This is the fixed core of a small outrunner motor, 4,000 a year, that turns a propeller at about 36,000 rpm and reaches 54,000 rpm without one. Heights are from the arm face it stands on: four M2 screws come up through the arm on a 12 mm circle, two 3 x 6 x 2.5 mm ball bearings have their outer faces at 0 and 8.4 mm, and a wound stator with a 7.64 mm bore is bonded on from 4.6 to 9.1 mm. The rotor's rim, 20.3 mm across, turns 4 mm above the arm, three 1.5 mm leads must get out beneath it, and the propeller pulls the rotor up with 4.5 N, through the lower bearing's inner ring, while the stator takes up to 0.047 N m.

Both bearings must share one axis, so the part is turned, and its foot then milled to shape. Aluminium 7075 is light and strong enough for short M2 threads.

The tube is 7.6 mm across, which leaves 0.02 mm a side for the stator's adhesive. A thicker foot of 8.4 mm ends at 4.6 mm and forms the ledge that sets the stator's height. Inside, each end has a 6.03 mm bearing seat, a slip fit for retaining compound. The 5 mm bore between them leaves a shoulder at each seat. The lower bearing is pulled up against its shoulder, so the thrust does not depend on the adhesive. The wall round the upper bearing is still 0.78 mm.

The foot is 2 mm thick, five turns of M2 thread. It has only four lobes, each 1.9 mm in radius round its screw. Between them it is cut back to about 4.8 mm from the axis, where the leads drop down and run out under the rotor.

The model, in build123d:

```python
"""Motor base."""

from math import cos, radians, sin
from build123d import *

MOTOR_CIRCLE = 12
BASE_T, BASE_LOBES = 2, [(3.8, 0, 5.6), (10.5, 10.5, 1.9)]
TUBE_D, TUBE_FOOT_D, TUBE_BORE, TUBE_TOP = 7.6, 8.4, 5, 8.4
BEARING_D = 6
BEARING_W = 2.5
BEARING_SEAT = BEARING_D + 0.03  # a slip fit, set with retaining compound
STATOR_Z = 4.6
EDGE = 0.2
BASED = (Align.CENTER, Align.CENTER, Align.MIN)


def outline(corners):
    with BuildSketch() as shape:
        with BuildLine():
            FilletPolyline(*[c[:2] for c in corners], radius=[c[2] for c in corners], close=True)
        make_face()
    return shape.sketch


def turned(x, y, angle):
    return x * cos(radians(angle)) - y * sin(radians(angle)), x * sin(radians(angle)) + y * cos(radians(angle))


MOTOR_HOLES = [turned(MOTOR_CIRCLE / 2, 0, 45 + 90 * k) for k in range(4)]
BASE_OUTLINE = [(*turned(x, y, 90 * k), r) for k in range(4) for x, y, r in BASE_LOBES]

with BuildPart() as base:
    extrude(outline(BASE_OUTLINE), BASE_T)
    Cylinder(TUBE_FOOT_D / 2, STATOR_Z, align=BASED)
    Cylinder(TUBE_D / 2, TUBE_TOP, align=BASED)
    chamfer(base.edges().group_by(Axis.Z)[-1], EDGE)
    with Locations(Pos(0, 0, TUBE_TOP), Rot(180, 0, 0)):
        CounterBoreHole(TUBE_BORE / 2, BEARING_SEAT / 2, BEARING_W)
    chamfer([e for e in base.edges().filter_by(GeomType.CIRCLE) if abs(e.radius - BEARING_SEAT / 2) < 0.01 and not 0.1 < e.arc_center.Z < TUBE_TOP - 0.1], EDGE)
    with Locations(*MOTOR_HOLES):
        Hole(2 / 2)

result = base.part
```
